A toy astronaut's left boot is split lengthwise. This is the half on the outside of the leg, the side people see. Heights are from the ground, fore and aft sizes from the leg's axis, widths from the seam.
- The leg, a bar 8 mm fore and aft, reaches 0.5 mm past the seam into this half. A 4 mm peg sticks out another 4.5 mm at 22 mm height.
- Two 2.3 mm tapping screws come from the other half, 9 mm forward at 30.5 mm height and 11.5 mm back at 36 mm. They enter 6.4 mm beyond a joint plane 1.0 mm past the seam. Round each, a rim of 4.95 mm bore crosses the seam by 2.4 mm.
- The sole is cemented on from below at 7.45 mm height. Its two hooks, 8 mm wide across the seam, catch at 9.35 mm, 36 mm forward and 19 mm back.
- The toy weighs 420 g, stands on one leg at times, and gets dropped.
- Space-boot look: toe cap, laces, ankle disc.
- 200,000 a year.

No screw head may spoil the visible side, so this half has the blind bosses. They are 4.8 mm across, begin 1.0 mm past the seam and fit inside the other half's 4.95 mm rims, which line up the two halves. Their 1.95 mm pilot holes are deeper than the 6.4 mm of screw that enters. The front one goes 2.5 mm deeper than the rear one and leaves about 2 mm of ABS behind the visible face. At the rear one's depth it would leave over 4 mm, which would sink there.

The half is moulded in ABS with 1.7 mm walls and pulled straight out from the seam. Toe cap, laces, ankle disc and side grooves are therefore shaped to release that way. Laces that spread by only 0.06 mm at either edge away from the seam would catch in the mould, so those edges taper 1° the other way.

Under a top that slopes right across, the lid would be about 5 mm thick at its outer edge. With a plain hollow, the walls would be 3.8 mm at the laces and 2.9 mm at the collar. All three would sink on the visible side. So the lid's top is cut level at 48.4 mm height inside a 1.7 mm rim, and the hollow goes 1.5 mm deeper behind the laces, 0.9 mm behind the tongue above them and 1.2 mm behind the collar. That leaves about 2 mm in the lid, 2.3 mm at the laces and 1.7 mm at the collar.

A round socket, 6.8 mm outside, takes the leg's peg and passes the toy's weight into the boot. Its hole narrows gently, so it is easy to enter and closer at the peg's end. Standing free for about 19 mm from the outer wall, the socket would yield at about 90 N near its mouth. That would carry the standing toy, but a 0.7 m fall onto this foot, stopped within 5 mm, brings about 580 N, half of it here. So a 1.2 mm rib joins the socket's underside to the floor along its whole length, right above one of the sole's ribs. The socket spreads the 290 N over about 7 mm of it: 290 / (7 × 1.2) = 35 MPa, where ABS yields at 40 or more. The rib has only 0.5° of draft, so that it is no more than 1.5 to 1.6 mm thick where it meets the visible wall. That is still about 90% of the 1.7 mm wall, where some 60% is usual against sinking, so a faint line may show on and below the ankle disc. A rib of 60% would be only 0.7 mm thick at the seam and would yield in the fall: 290 / (7 × 0.7) = 59 MPa. A light texture in the mould can hide the line. A shallow notch in the lid clears the leg by less than 0.1 mm on each side.

The floor lies at 7.5 mm height and is 1.7 mm thick, so the sole's hooks close over it with about 0.1 mm to spare. Two notches at the seam let them through.

The part in build123d (millimetres):

```python
"""Left boot outer, lying on its seam: X backward from the leg's axis, Y up from the ground, Z outward from the seam."""

import math
from bisect import bisect
from functools import cache
from itertools import accumulate
from build123d import *

FRONT = 1
LEFT, RIGHT = 1, -1
LIMB_WALL = 1.7
DRAFT = 1.0
RIB_DRAFT, PIN_DRAFT = 0.8, 0.6
BOOT_FLOOR = 7.5
SHAFT = {
    "outer": [(5, 27, 27, 21.8, 2.8), (18, 23.5, 25.5, 21.5, 2.8), (29, 20, 23.3, 20.3, 2.7), (40, 17, 20.3, 15.6, 2.6), (47, 15.4, 18.3, 12.6, 2.6), (55, 14, 16, 8.4, 2.6)],
    "inner": [(5, 27, 27, 21.8, 2.8), (18, 23.5, 25.5, 21.3, 2.8), (29, 20, 23.3, 19.4, 2.7), (40, 17, 20.3, 17.4, 2.6), (47, 15.4, 18.3, 15, 2.6), (55, 14, 16, 11, 2.6)],
}
TOE = [(4, 47.6, 4, 21.4, 2.4), (12, 47, 3, 21, 2.4), (17, 45, 0, 19.8, 2.3), (22, 40.6, -5, 16, 2.2), (25.6, 34.6, -11, 11, 2.1), (27.5, 28, -17, 5.4, 2), (27.9, 24.5, -20.5, 2, 2)]
TOE_CAP = [[(-52, 14.6), (-40, 14.8), (-29, 15.4), (-22.5, 18.5), (-20.3, 24), (-20, 32)], [(-52, 32)]]
TOE_BEAD = [[(-52, 14.2), (-40, 14.4), (-29, 15), (-22.2, 18.2), (-19.9, 24), (-19.6, 32)], [(-20.9, 32), (-21.2, 24), (-23.2, 19.1), (-29.2, 16.3), (-40, 15.7), (-52, 15.5)]]
COLLAR = {"outer": [[(-9, 58), (-8, 47), (-3, 42), (8, 41), (26, 42)], [(26, 58)]], "inner": [[(-11, 58), (-10, 43), (-5, 37.5), (8, 36), (26, 37)], [(26, 58)]]}
BOOT_TOP, BOOT_SLOPE = 48.4, 19
ANKLE_AT, ANKLE_R, ANKLE_Z = (7, 19.6), 10.6, 26
TONGUE_Y, TONGUE_ROWS = (29.5, 44.2), 4
BOOT_OFFSET = 4
SOLE_HOOKS = ((-36, -1), (19, 1))
HOOK_W = 8
PILOT_D = 1.95
CLEAR_D = 2.5
BOSS_D = 4.8
WELL_D = 5
SEAT_T = 1.6
WELL_WALL = 1.3
WELL_RIM = 1.4
BOOT_SCREWS = ((-9, 30.5), (11.5, 36))
LIMB_JOINT_Z = 1
LINK_W = 9
LINK_D = 8
PEG_Y = 22
PEG_D = 4


def tan(degrees):
    return math.tan(math.radians(degrees))


def eased(rows, count):
    """Rows at even steps, on curves that pass through the given ones and never overshoot them."""
    steps = [math.dist(a[:4], b[:4]) for a, b in zip(rows, rows[1:])]
    rates = [[(v - u) / h for u, v in zip(a, b)] for a, b, h in zip(rows, rows[1:], steps)]
    slopes = [rates[0], *([2 * p * q / (p + q) if p * q > 0 else 0 for p, q in zip(a, b)] for a, b in zip(rates, rates[1:])), rates[-1]]
    out = []
    for i in range(count):
        s, k = i * sum(steps) / (count - 1), 0
        while k < len(steps) - 1 and s > steps[k]:
            s, k = s - steps[k], k + 1
        t, h = s / steps[k], steps[k]
        out.append([(1 + 2 * t) * (1 - t) ** 2 * a + t * (1 - t) ** 2 * h * p + t * t * (3 - 2 * t) * b + t * t * (t - 1) * h * q for a, b, p, q in zip(rows[k], rows[k + 1], slopes[k], slopes[k + 1])])
    return out


def neighbours(rows):
    return [(rows[max(k - 1, 0)], row, rows[min(k + 1, len(rows) - 1)]) for k, row in enumerate(rows)]


def grown(rows, h):
    """The rows (station, three reaches, shape) of the surface that lies h further out."""
    out = []
    for a, row, b in neighbours(rows):
        slopes = [(b[i] - a[i]) / (b[0] - a[0]) for i in (1, 2, 3)]
        steepest = max(slopes, key=abs)
        shift = -h * steepest / math.hypot(1, steepest)
        out.append((row[0] + shift, *(r + h * math.hypot(1, m) + m * shift for r, m in zip(row[1:4], slopes)), row[4]))
    return out


def spaced(fine, count):
    """Points at even steps along a finely drawn curve, and the step."""
    run = [0, *accumulate(math.dist(a, b) for a, b in zip(fine, fine[1:]))]
    spots = [(bisect(run, s := run[-1] * k / count) - 1, s) for k in range(1, count)]
    inner = [[u + (v - u) * (s - run[i]) / (run[i + 1] - run[i]) for u, v in zip(fine[i], fine[i + 1])] for i, s in spots]
    return [Vector(*p) for p in (fine[0], *inner, fine[-1])], run[-1] / count


def arch(y, x0, x1, depth, n, side, past, steep):
    """A half section at height y from x0 to x1, with draft; it starts a little past the seam. n: 2 an ellipse, 4 nearly square."""
    half, high = (x1 - x0) / 2, depth + past
    lean = min(tan(1.5) * steep * high, 0.5 * half)
    fine = []
    for k in range(201):
        c, rise = math.cos(k * math.pi / 200), math.sin(k * math.pi / 200) ** (2 / n) if 0 < k < 200 else 0
        fine.append((x0 + half + (half - lean * rise) * math.copysign(abs(c) ** (2 / n), c), y, side * (high * rise - past)))
    points, step = spaced(fine, 16)
    ways = [Vector(-lean, 0, way * side * high).normalized() * step for way in (1, -1)]
    return Wire([Edge.make_spline(points, ways, parameters=list(range(17)), scale=False), Edge.make_line(points[-1], points[0])])


def trunk(rows, h, side, past, count=20):
    """Half of an upright body, grown by h; rows are (height, reach to -X, reach to +X, depth, fullness)."""
    rows = eased(grown(rows, h), count)
    steep = [min(math.hypot(1, max(abs(b[1] - a[1]), abs(b[2] - a[2])) / (b[0] - a[0])), 4) for a, _, b in neighbours(rows)]
    return Solid.make_loft([arch(y, -lo, hi, depth, n, side, past + 0.07 * h, s) for (y, lo, hi, depth, n), s in zip(rows, steep)])


def shifted(points, by):
    """The corners of an anticlockwise outline, moved outward."""
    out = []
    for a, p, b in zip(points[-1:] + points[:-1], points, points[1:] + points[:1]):
        n1, n2 = (Vector(v[1] - u[1], u[0] - v[0]).normalized() for u, v in ((a, p), (p, b)))
        step = (n1 + n2) * (by / max(1 + n1.dot(n2), 0.3))
        out.append((p[0] + step.X, p[1] + step.Y))
    return out


def outline(runs, z=0.0, grow=0.0):
    """A closed wire at depth z through runs of points."""
    corners = list(dict.fromkeys(p for run in runs for p in run))
    area = sum(a[0] * b[1] - b[0] * a[1] for a, b in zip(corners, corners[1:] + corners[:1]))
    moved = dict(zip(corners, shifted(corners, math.copysign(1, area) * grow)))
    edges = []
    for run, following in zip(runs, runs[1:] + runs[:1]):
        points = [Vector(*moved[p], z) for p in run]
        if len(run) > 1:
            edges.append(Edge.make_spline(points) if len(run) > 2 else Edge.make_line(*points))
        if run[-1] != following[0]:
            edges.append(Edge.make_line(points[-1], (*moved[following[0]], z)))
    return Wire(edges)


def prism(runs, z0, z1, draft=DRAFT, grow=0.0, true_at=None):
    """An outline drawn from z0 to z1, narrowing by the draft; it has its drawn size at true_at, or at z0."""
    along = lambda z: (z - (z0 if true_at is None else true_at)) * math.copysign(1, z1 - z0)
    return Solid.make_loft([outline(runs, z, grow - tan(draft) * along(z)) for z in (z0, z1)], ruled=True)


def corners(*points):
    return [[p] for p in points]


def oblong(x0, y0, x1, y1):
    return corners((x0, y0), (x1, y0), (x1, y1), (x0, y1))


def relief(skin, outlines, side=FRONT, draft=DRAFT, grow=0.0, true_at=25):
    """What lies of a skin within the outlines, seen along the pull."""
    return [s for runs in outlines for s in (skin & prism(runs, -3 * side, 48 * side, draft, grow, true_at * side)).solids()]


def post(at, d, z0, z1, draft=RIB_DRAFT):
    """A round post or hole that is d across at z0 and widens toward z1."""
    plane, high = Plane((*at, z0), z_dir=(0, 0, z1 - z0)), abs(z1 - z0)
    return Solid.make_cone(d / 2, d / 2 + high * tan(draft), high, plane) if draft else Solid.make_cylinder(d / 2, high, plane)


def pilot(at, mouth, floor):
    """The hole that a tapping screw cuts its thread in; it narrows toward its floor."""
    return post(at, PILOT_D, mouth - math.copysign(0.5, floor - mouth), floor, -PIN_DRAFT)


def beyond(side, z=0.0):
    """All that lies on that side of depth z."""
    return Solid.make_box(600, 600, 100, Plane((-300, -300, z if side > 0 else z - 100)))


@cache
def shaft(half, h=0.0):
    return trunk(SHAFT[half], h, FRONT, 1.0, 10)


@cache
def toe(h=0.0):
    return trunk(TOE, h, FRONT, 0.7, 14)


def across(points, x0=-70, x1=70):
    """A bar along X whose section is given as (Y, Z) points."""
    return Solid.extrude(Face(Wire.make_polygon([(x0, y, z) for y, z in points])), (x1 - x0, 0, 0))


def over_boot(half, drop=0.0):
    """What lies above the boot's top edge, which rises toward the outer side; below the outer lid it is level."""
    slope = -tan(BOOT_SLOPE) if half == "inner" else -tan(DRAFT) if drop else tan(BOOT_SLOPE)
    return across([(BOOT_TOP - drop + slope * z, z) for z in (-5, 40)] + [(90, 40), (90, -5)])


def under_boot(rise=0.0):
    return across([(BOOT_FLOOR + rise + tan(RIB_DRAFT) * z, z) for z in (-5, 40)] + [(-20, 40), (-20, -5)])


@cache
def shaft_room(half, wall):
    """What lies inside the shaft's wall; it reaches further out behind the collar."""
    with BuildPart() as room:
        add(shaft(half, -wall))
        add(relief(shaft(half, 1.2 - wall), [COLLAR[half]], grow=-wall, true_at=10))
    return room.part


@cache
def boot_skin(half):
    """The outside of a boot half: shaft with collar, toe with cap, laced tongue, ankle disc and side grooves."""
    with BuildPart() as skin:
        add(shaft(half))
        if half == "outer":
            for y in (31.5, 34.3, 37.1):
                groove = [[(-5, y - 2.6), (3, y), (13, y - 0.4)], [(13, y + 0.7), (3, y + 1.1), (-5, y - 1.5)]]
                add(prism(groove, 30, 8, 0) - shaft(half, -0.5), mode=Mode.SUBTRACT)
        add(relief(shaft(half, 1.2), [COLLAR[half]], true_at=10))
        add(toe())
        add(relief(toe(0.6), [TOE_CAP], true_at=10))
        add(relief(toe(1.1), [TOE_BEAD], draft=0.5, true_at=10))
        low, high = TONGUE_Y
        add(shaft(half, 0.9) & across([(high - 1, -2.2), (high - 1, 3), (BOOT_TOP + 5, 2.6), (BOOT_TOP + 5, -2.2)], x1=-5))
        add(shaft(half, 1.5) & across([(low - 3, -2), (low - 3, 6.3), (high, 3.3), (high + 0.3, -2)], x1=-5))
        pitch = (high - low) / TONGUE_ROWS
        for k in range(TONGUE_ROWS):
            y, wide = low + k * pitch, 4.7 - 0.6 * k
            lean = tan(DRAFT) * (wide + 2.5)  # each lace narrows away from the seam
            add(across([(y + 0.1, -2.5), (y + 0.1 + lean, wide), (y + pitch - 0.9 - lean, wide - 0.5), (y + pitch - 0.9, -2.5)], x1=-5) & shaft(half, 2.1))
        add(post(ANKLE_AT, 2 * ANKLE_R - 3.4, ANKLE_Z, ANKLE_Z - 1.3, 45))
        add(post(ANKLE_AT, 2 * ANKLE_R - 0.8, ANKLE_Z - 1.3, 14, 9))
        with BuildSketch(Plane.XY.offset(ANKLE_Z)):
            with Locations(ANKLE_AT):
                Circle(7.4)
                Circle(6.4, mode=Mode.SUBTRACT)
                SlotOverall(10, 1.2, rotation=60)
        extrude(amount=-0.5, mode=Mode.SUBTRACT)
        add([over_boot(half), under_boot()], mode=Mode.SUBTRACT)
        if half == "outer":  # inside its rim the lid is level, but for the draft
            add(across([(BOOT_TOP - 0.05 + tan(DRAFT) * z, z) for z in (-5, 40)] + [(90, 40), (90, -5)]) & shaft_room(half, LIMB_WALL), mode=Mode.SUBTRACT)
    return skin.part


def well(at, joint_z, side):
    """The tube in a shell on that side whose floor a screw's head bears on, and its bore."""
    seat = joint_z + side * SEAT_T
    return post(at, WELL_D + 2 * WELL_WALL, joint_z - side * WELL_RIM, side * 50, DRAFT), [post(at, WELL_D, seat, side * 50, DRAFT), post(at, CLEAR_D, seat + side, joint_z - side * 3, 0), post(at, BOSS_D + 0.15, joint_z, joint_z - side * 2, 6)]


def hollowed(skin, room, side, fittings):
    """A half shell: the skin less the room, with the bosses, wells and ribs that stand in the room or past the seam."""
    with BuildPart() as shell:
        add(skin)
        add(room.cut(*fittings), mode=Mode.SUBTRACT)
        add(beyond(-side).cut(*fittings), mode=Mode.SUBTRACT)
        add([piece for fitting in fittings if (past := fitting & beyond(-side, side * 0.2)) for piece in past.solids()])
    return shell.part


def handed(part, other_hand, other_side):
    solid = part.solid().mirror(Plane.YZ) if other_hand else part.solid()
    return solid.mirror(Plane.XY) if other_side else solid


@cache
def boot_room(half, wall):
    with BuildPart() as room:
        add([shaft_room(half, wall), toe(-wall)])
        # deeper behind the laces, and behind the tongue above them
        low, high = TONGUE_Y
        add(shaft(half, 1.5 - wall) & across([(low - 4.5, -2), (low - 4.5, 4.8), (high - 1.5, 1.8), (high - 1.4, -2)], x1=-5))
        add(shaft(half, 0.9 - wall) & across([(high - 3, -2.2), (high - 3, 1.4), (BOOT_TOP + 5, 1), (BOOT_TOP + 5, -2.2)], x1=-5))
        add(post(ANKLE_AT, 2 * (ANKLE_R - 0.8 - wall), ANKLE_Z - 0.4 - wall, 14, 5))
        add([over_boot(half, wall), under_boot(wall)], mode=Mode.SUBTRACT)
    return room.part


def link_face(half):
    """How far the leg link reaches into a boot half, with 0.05 of play."""
    return LINK_W / 2 + (BOOT_OFFSET if half == "inner" else -BOOT_OFFSET) + 0.05


def boot_notches(half):
    """The link's way through the lid, and the floor's notches for the sole's hooks."""
    hooks = [prism(oblong(y + way * 0.1, -10, y - way * 2.2, BOOT_FLOOR + LIMB_WALL + 0.6), -1, HOOK_W / 2 + 0.3, DRAFT, true_at=HOOK_W / 2) for y, way in SOLE_HOOKS]
    return [prism(oblong(-LINK_D / 2 - 0.08, 41, LINK_D / 2 + 0.08, 80), -1, link_face(half), RIB_DRAFT, true_at=link_face(half)), *hooks]


hand = LEFT
half = "outer"

socket = post((0, PEG_Y), PEG_D + 2.8, link_face(half), 30)
rib = prism(oblong(-0.6, BOOT_FLOOR, 0.6, PEG_Y), link_face(half) + 0.2, 30, -0.5)  # props the socket on the floor
with BuildPart() as boot:
    if half == "outer":
        add(hollowed(boot_skin(half), boot_room(half, LIMB_WALL), FRONT, [socket, rib, *(post(at, BOSS_D, LIMB_JOINT_Z, 30) for at in BOOT_SCREWS)]))
        add([pilot(at, LIMB_JOINT_Z, deep) for at, deep in zip(BOOT_SCREWS, (16.5, 14))], mode=Mode.SUBTRACT)
    else:
        wells = [well(at, -LIMB_JOINT_Z, FRONT) for at in BOOT_SCREWS]
        add(hollowed(boot_skin(half), boot_room(half, LIMB_WALL), FRONT, [socket, *(tube for tube, _ in wells)]))
        add([hole for _, holes in wells for hole in holes], mode=Mode.SUBTRACT)
    add(post((0, PEG_Y), PEG_D + 0.26, link_face(half) - 1, ANKLE_Z - 2.8, -0.7), mode=Mode.SUBTRACT)
    add(boot_notches(half), mode=Mode.SUBTRACT)

result = handed(boot.part, False, (half == "outer") == (hand == RIGHT))
```
